- Holds the relief valve of a small bellows shut until the air reaches about 500 Pa.
- Valve: an 8 mm port in an upright wooden board 4 mm thick. It is covered by a leather flap 0.5 mm thick, which carries a stiff disc 11 mm across and 0.3 mm thick.
- Fixing: a 0.45 mm hole through the same board, 26 mm below the port's centre; glue is allowed.
- The force must act on the middle of the disc, so that the flap closes flat.
- Whoever sets up the bellows must be able to adjust the pressure without spare parts.
- It opens a little whenever there is spare air, many times in each song.
- 100 a year.

At 500 Pa the 8 mm port pushes with 50 mm² × 0.0005 N/mm² = 0.025 N. So small a force calls for a long, thin spring, and the 26 mm between hole and port gives the length. Spring wire of 0.3 mm fits the hole. It yields about 2.4 mm under that force, so a small setting error changes the pressure little. Its stress is about 250 MPa, low for spring wire.

The wire is glued 3.5 mm deep in the board. It comes out and turns up with a bend of 0.7 mm radius. As it sits, it leans 4° back towards the valve, measured from bend to tip. The load bows it, so that at the tip it leans only about 2°. It therefore stands 0.2 mm clear of the disc's lower edge, and only its tip bears, on the centre.

It is bent a few degrees further than it sits, and this gives the load. The fitter changes the pressure by bending it slightly more or less.

The part in CadQuery (millimetres):

```python
"""Relief spring, in its place on the closed valve, but drawn straight, without the bow that the load gives it.

z runs out of the board on the flap's side, and x runs up. The origin is the wire's glued end, 3.5 behind the board's face.
"""

import math
import cadquery as cq

BOARD_T = 4
LEATHER_T = 0.5
RELIEF_AT = (-3, 100)
PALLET_T = 0.3

RELIEF_WIRE_Z = 74
RELIEF_WIRE_D = 0.3
RELIEF_LEAN, RELIEF_BEND, RELIEF_REACH = 4, 0.7, RELIEF_AT[1] - RELIEF_WIRE_Z
RELIEF_OUT = LEATHER_T + PALLET_T + RELIEF_WIRE_D / 2 + RELIEF_REACH * math.tan(math.radians(RELIEF_LEAN))
RELIEF_CORNER = RELIEF_BEND * math.tan(math.radians(90 + RELIEF_LEAN) / 2)

bend = math.radians(90 + RELIEF_LEAN)
path = (
    cq.Workplane("XZ")
    .moveTo(0, 0)
    .line(0, BOARD_T - 0.5 + RELIEF_OUT - RELIEF_CORNER)
    .tangentArcPoint((RELIEF_BEND * (1 - math.cos(bend)), RELIEF_BEND * math.sin(bend)))
    .polarLine(RELIEF_REACH / math.cos(math.radians(RELIEF_LEAN)) - RELIEF_CORNER, -RELIEF_LEAN)
)

result = cq.Workplane("XY").circle(RELIEF_WIRE_D / 2).sweep(path)
```
